The piston of our air cylinder carries strong magnets between steel yokes of 9.6 mm diameter, in a tube of 10.00 to 10.05 mm bore. The magnets pull the piston toward the wall, and steel must not scrape there. A bearing ring at each end prevents it.

The ring sits in a groove 8 mm across and 1.6 wide, with 9.6 mm lands on both sides. The piston end is one piece, so the ring has to get over a land. It runs in grease at up to 400 mm/s, at -10 to 60 °C. It isn't a seal: air may pass it. We need 6,000 a year.

To get over a 9.6 land into an 8 mm groove the ring must open, so it is split, with a 1 mm gap. Springing it on bends the acetal by about 1.6% on average, which it recovers from. The gap also lets air through, as is allowed.

Outside it measures 9.94, which leaves 0.06 mm of play in the smallest tube. The yokes have 0.2 mm a side, so the plastic touches long before the steel. The inside is 8 mm, to sit on the groove's floor, and the 1.5 width leaves 0.1 mm endways.

What counts is an even wall, since it sets how far the yokes stay off the tube. Bore and outside are therefore turned in one chucking and gauged while the ring is still whole, and the mill cuts the gap last.

The part in build123d (millimetres):

```python
"""Piston wear ring."""

from build123d import *

BAND_GROOVE_D = 8
BAND_D, BAND_W, BAND_GAP = 9.94, 1.5, 1  # split piston wear ring, gauged before it is split: its wall is 0.95 to 0.97

with BuildPart() as ring:
    with BuildSketch():
        Circle(BAND_D / 2)
        Circle(BAND_GROOVE_D / 2, mode=Mode.SUBTRACT)
        Rectangle(BAND_D, BAND_GAP, align=(Align.MAX, Align.CENTER), mode=Mode.SUBTRACT)
    extrude(amount=BAND_W)

result = ring.part
```
